Between the clamp housing and the oil tank of a moulding machine, each 10 mm thick side plate of the frame has a hand hole 175 mm long that leaves only a strip 48 mm high above it, and this part must stiffen that strip against sideways bending when the frame is lifted or knocked. It lies on the strip's top edge in the 240 mm between the housing's rear wall and the tank's lid, whose top face is 10 mm above that edge; hoses or cables run upward at least 77 mm in from the side plate's outer face. Fitters reach past it, and 600 a year are needed.

A strip 48 mm high and 10 mm thick is stiff up and down but weak sideways. A flat piece of plate laid along its top edge cures that.

- **65 mm wide.** Sideways, the ledge has a second moment of area of 10 x 65³/12, about 229,000 mm⁴. The strip has 48 x 10³/12 = 4,000 mm⁴.
- **The width stops there** because the hoses start 77 mm in. That leaves them at least 12 mm.
- **10 mm thick**, so its top lies level with the tank's lid.
- **240 mm long**, to fill the gap from wall to lid.

It is laser-cut from S235, like any plain part of a welded frame, and needs no holes or bends. Tumbling takes the sharp edges off before welding, since hands pass close to it. Paint follows with the frame.

The part in CadQuery (millimetres):

```python
"""Ledge."""

import cadquery as cq

FRAME_Y = 240
TANK_Y = 480
TANK_T = 10
LEDGE_W = 65

result = cq.Workplane("XY").box(
    LEDGE_W, TANK_Y - FRAME_Y, TANK_T, centered=(True, True, False)
)
```
